- Front and top of a laser cutter's lid, through which people watch the cut. No straight ray may pass its edges.
- Datum: x from the middle, y from the hood's front, z from the deck.
- Hood: outer faces at y = 0 and z = 535, with a 45° bevel of 35 between them. The roof's opening ends at y = 280, over a ledge at z = 503.
- Sides: cheek plates with inner faces at x = ±265.5.
- Below: a sill at z = 2, with a foam strip 4 thick. Pads 4 thick land on stops at y = 32.
- Hinges: M5 at x = ±122, ±167 and ±212, y = 252.
- Pane: 450 x 350, centred on z = 252, with M5 studs on a 3 x 3 grid of 208 x 164, less the centre.
- Handle: M6 at x = ±137.5, z = 33, pulled with 75 N.
- 300 a year.

One folded sheet gives the lid its front, bevel and top without a seam that could leak light. I take 1.5 mm DC01, laser-cut with all its holes, folded and powder-coated after the cheeks are welded on.

The sheet is 531 wide, to fit between the cheeks. Its rear edge turns down 28 at y = 276, which leaves 4 to the roof and 4 above the ledge, so light has to turn a corner. The bottom lies at z = 5, so the 4 mm foam is squeezed by 1 on the sill.

The bottom turns in 28 and then up 20. That lip stiffens the edge and carries the pads, which meet their stops at y = 32. Folding it takes a gooseneck punch.

The window is 390 x 300 with corners of 25. The pane laps it by 30 at the sides and 25 above and below.

CAD program (FreeCAD, mm):

```python
"""Lid skin."""

import math
import FreeCAD as App
import Part
from FreeCAD import Vector

SHEET = 1.5  # skins; every bend has an inside radius of one thickness
SIDES = (-1, 1)
CLEAR = {3: 3.4, 4: 4.5, 5: 5.5, 6: 6.6, 8: 9}  # ISO 273, medium


def grid(us, vs):
    return [(u, v) for u in us for v in vs]


def shifted(points, by):
    return [(u + by[0], v + by[1]) for u, v in points]


def both(offset, middle=0):
    return (middle - offset, middle + offset)


def row(count, pitch, middle=0):
    return [middle + (k - (count - 1) / 2) * pitch for k in range(count)]


CORNER = 35
HOOD_H = 535
OPENING = 270
NOTCH = 280
LID_GAP = 3
LID_RIM = 28
LID_LIP = 20
LID_HALF, LID_END, LID_LOW = OPENING - LID_GAP, NOTCH - 4, 5
HINGE_Y = 278
HINGE_X = 167
HINGE_SCREW_XS, HINGE_SCREW_Y = row(3, 45), 26
WINDOW, WINDOW_R, WINDOW_Z = (390, 300), 25, 252
WINDOW_STUDS = [p for p in grid(row(3, 208), row(3, 164)) if p != (0, 0)]
HANDLE_SPAN, HANDLE_Z = 275, 33


def window(middle, size, radius):
    """Cutter for a rounded window through the front sheet, centred on (x, z)."""
    corner = Vector(middle[0] - size[0] / 2, -SHEET, middle[1] - size[1] / 2)
    box = Part.makeBox(size[0], 3 * SHEET, size[1], corner)
    return box.makeFillet(radius, [e for e in box.Edges if e.BoundBox.YLength > SHEET])


def holes(places, d, inward):
    """Cutters for holes through a sheet, from points on its outside."""
    return [Part.makeCylinder(d / 2, 3 * SHEET, p - inward * SHEET, inward) for p in places]


def folded(path, span, t=SHEET):
    """Contour flange: sheet on the left of a (y, z) path, bent to the left at each corner.
    span is its extent along x."""
    points = [Vector(span[0], y, z) for y, z in path]
    ways = [(b - a).normalize() for a, b in zip(points, points[1:])]
    lefts = [Vector(1, 0, 0).cross(way) for way in ways]

    def contour(depth):
        edges = []
        start = points[0] + lefts[0] * depth
        for k, corner in enumerate(points[1:-1]):
            setback = 2 * t * math.tan(ways[k].getAngle(ways[k + 1]) / 2)
            end = corner - ways[k] * setback
            beyond = corner + ways[k + 1] * setback
            centre = end + lefts[k] * 2 * t
            middle = centre + (corner - centre).normalize() * (2 * t - depth)
            end = end + lefts[k] * depth
            beyond = beyond + lefts[k + 1] * depth
            edges.append(Part.LineSegment(start, end).toShape())
            edges.append(Part.Arc(end, middle, beyond).toShape())
            start = beyond
        edges.append(Part.LineSegment(start, points[-1] + lefts[-1] * depth).toShape())
        return edges

    first = Part.LineSegment(points[0] + lefts[0] * t, points[0]).toShape()
    last = Part.LineSegment(points[-1], points[-1] + lefts[-1] * t).toShape()
    profile = Part.Wire(contour(0) + [last] + contour(t)[::-1] + [first])
    return Part.Face(profile).extrude(Vector(span[1] - span[0], 0, 0))


def hinge_screws(toward):
    return grid([s * HINGE_X + x for s in SIDES for x in HINGE_SCREW_XS], [HINGE_Y + toward * HINGE_SCREW_Y])


skin = folded([(LID_END, HOOD_H - LID_RIM), (LID_END, HOOD_H), (CORNER, HOOD_H), (0, HOOD_H - CORNER),
               (0, LID_LOW), (LID_RIM, LID_LOW), (LID_RIM, LID_LOW + LID_LIP)], both(LID_HALF - SHEET))

back, down = Vector(0, 1, 0), Vector(0, 0, -1)
cutters = [window((0, WINDOW_Z), WINDOW, WINDOW_R)]
cutters += holes([Vector(x, 0, z) for x, z in shifted(WINDOW_STUDS, (0, WINDOW_Z))], 5, back)
cutters += holes([Vector(x, 0, z) for x, z in grid(both(HANDLE_SPAN / 2), [HANDLE_Z])], CLEAR[6], back)
cutters += holes([Vector(x, y, HOOD_H) for x, y in hinge_screws(-1)], CLEAR[5], down)

result = skin.cut(cutters)
Part.show(result)
```
